Inside a drone's battery pack, something has to hold the circuit board above the cells while the pack is still open, so that all its wires can be soldered before the lid goes on.

Positions are the aircraft's: x from the centre line, y aft, z up.

- Case: inside half width 15.5, outside 16.6, rim at z 49.5. The rim has notches 4.1 mm wide at y 27 and y 54 on both sides, cut right through the wall, floors at z 48.3.
- Cells: top at z 47.1. They may swell a little.
- Board: 1.2 mm thick, underside z 51.6, from y 11 to 67, screw holes at (9.8, 37), (-9.8, 37) and (-9.8, 59) for thread-forming screws 1.4 x 4. Wires come up to it at y 13 to 16.4 and at y 64.6.
- A push switch on the board at (0, 31) is pressed by thumb.
- The lid reaches down to x ±13.4 at y 43.5.

Quantity: 60,000 a year.

The tray is a flat ABS moulding, 1.2 mm thick, that lies level with the case's rim. Four lugs, 4 mm wide, drop into the rim's notches, which place it fore and aft; there it is glued. Sideways the lugs alone can't place it: the notches are open to the outside, and the plate ends 2.9 mm short of the case's walls. So each lug has a shoulder 0.8 mm wide on either side, out to x ±15.4, which leaves 0.1 mm to the wall. Its underside stays 1.2 mm above the cells, which leaves them room to swell.

Its outline follows from what must pass. It runs only from y 24 to 62, so the wires at both ends of the board come up freely. Its half width of 12.6 mm clears the lid's parts by 0.8 mm.

Three posts, 3.2 mm across, lift the board to z 51.6 and take its screws; their holes run right through the plate, which gives the thread its length. The 4 mm screws end at z 48.8, still 0.5 mm inside the plate. Longer ones must not be used: a 6 mm screw would reach z 46.8 and pierce the upper cell. A fourth, plain post of 2 mm stands under the switch. Without it, each press would bend the board, whose front end stands free ahead of the screws at y 37.

CAD program (build123d, mm):

```python
"""Board tray. It lies in the case's rim and carries the board, so that the pack is wired before its lid goes on."""

import math
from build123d import *

WALL = 1.2
LEAN = 0.012  # draft of tall faces, mm a mm (0.7 degrees)
PILOT_14 = 1.1
BOSS_14 = 3.2
WELL_PLAN = (16.7, 9, 85, 3)
CASE_PLAY = 0.3
CASE_TOP = 49.5
PACK_TRAY, PACK_TRAY_LUGS = (12.6, 24, 62), (27, 54)  # half width, front and rear; y of its lugs
TRAY_SHOULDERS = (15.4, 0.8)  # half width, 0.1 short of the case's walls; width on either side of a lug
BUTTON_Y = 31
PACK_BOARD_Z = 51.6
PACK_SCREWS = [(9.8, 37), (-9.8, 37), (-9.8, 59)]


def oblong(width, length, radius=0.0, x=0.0, y=0.0):
    return [(x + a * width / 2, y + b * length / 2, radius) for a, b in ((1, -1), (1, 1), (-1, 1), (-1, -1))]


def strip(half, front, rear, radius):
    return oblong(2 * half, rear - front, radius, 0, (front + rear) / 2)


def joined(turns):
    """A wire from corners given as (start, middle, end) of an arc, or as one sharp point."""
    edges = []
    for this, following in zip(turns, turns[1:] + turns[:1]):
        if len(this) == 3:
            edges.append(Edge.make_three_point_arc(*this))
        if (following[0] - this[-1]).length > 1e-4:
            edges.append(Edge.make_line(this[-1], following[0]))
    return Wire(edges)


def outline(corners, z=0.0, inset=0.0):
    """A polygon of (x, y, radius) corners at height z, moved inward by inset."""
    points = [Vector(c[0], c[1], z) for c in corners]
    hand = math.copysign(1, sum(a.cross(b).Z for a, b in zip(points, points[1:] + points[:1])))
    turns = []
    for k, corner in enumerate(corners):
        come, go = (points[k] - points[k - 1]).normalized(), (points[(k + 1) % len(points)] - points[k]).normalized()
        turn = math.atan2(come.cross(go).Z, come.dot(go))
        left = Vector(-come.Y - go.Y, come.X + go.X).normalized()
        point = points[k] + left * (hand * inset / math.cos(turn / 2))
        if len(corner) > 2 and corner[2]:
            way = math.copysign(1, turn)
            radius = max(corner[2] - inset * hand * way, 0.15)
            reach = radius * abs(math.tan(turn / 2))
            turns.append((point - come * reach, point + left * (way * radius * (1 / math.cos(turn / 2) - 1)), point + go * reach))
        else:
            turns.append((point,))
    return joined(turns)


def ruled(*wires):
    return Solid.make_loft(wires, ruled=True)


def tapered(corners, z0, z1, inset=0.0, lean=LEAN, shape=outline):
    """The outline at z0, drawn to z1; it narrows on the way, or widens with a negative lean."""
    return ruled(shape(corners, z0, inset), shape(corners, z1, inset + lean * abs(z1 - z0)))


def cone(start, end, d0, d1):
    way = Vector(end) - Vector(start)
    plane = Plane(start, z_dir=way)
    return Solid.make_cylinder(d0 / 2, way.length, plane) if d0 == d1 else Solid.make_cone(d0 / 2, d1 / 2, way.length, plane)


def peg(x, y, z0, z1, d, lean=LEAN):
    """A boss or a core pin that is d across at z0 and widens toward z1; with a negative lean it narrows."""
    return cone((x, y, z0), (x, y, z1), d, d + 2 * lean * abs(z1 - z0))


def pilot(x, y, z0, z1, d):
    """A cored hole for a thread-forming screw, with its lead-in at z0."""
    way = math.copysign(1, z1 - z0)
    return peg(x, y, z0, z1, d + 0.05, -0.009) + cone((x, y, z0), (x, y, z0 + way * 0.35), d + 0.6, d - 0.1)


def tray_lugs(grow=0.0):
    return [tapered(oblong(2 * (WELL_PLAN[0] - CASE_PLAY + 0.2 + 20 * grow), 4, 0, 0, y), CASE_TOP - WALL, CASE_TOP + 10 * grow, -grow, -LEAN) for y in PACK_TRAY_LUGS]


def tray_shoulders():
    """Beside the lugs; they meet the case's walls from inside and place the tray sideways."""
    reach, width = TRAY_SHOULDERS
    return [tapered(oblong(2 * reach, 4 + 2 * width, 0, 0, y), CASE_TOP - WALL, CASE_TOP, 0, -LEAN) for y in PACK_TRAY_LUGS]


half, front, rear = PACK_TRAY
with BuildPart() as tray:
    add([tapered(strip(half, front, rear, 2), CASE_TOP - WALL, CASE_TOP, 0, -LEAN), *tray_lugs(), *tray_shoulders()])
    add([peg(x, y, PACK_BOARD_Z, CASE_TOP, BOSS_14) for x, y in PACK_SCREWS])
    add(peg(0, BUTTON_Y, PACK_BOARD_Z, CASE_TOP, 2))  # under the power switch
    add([pilot(x, y, PACK_BOARD_Z, CASE_TOP - WALL - 0.1, PILOT_14) for x, y in PACK_SCREWS], mode=Mode.SUBTRACT)

result = tray.part
```
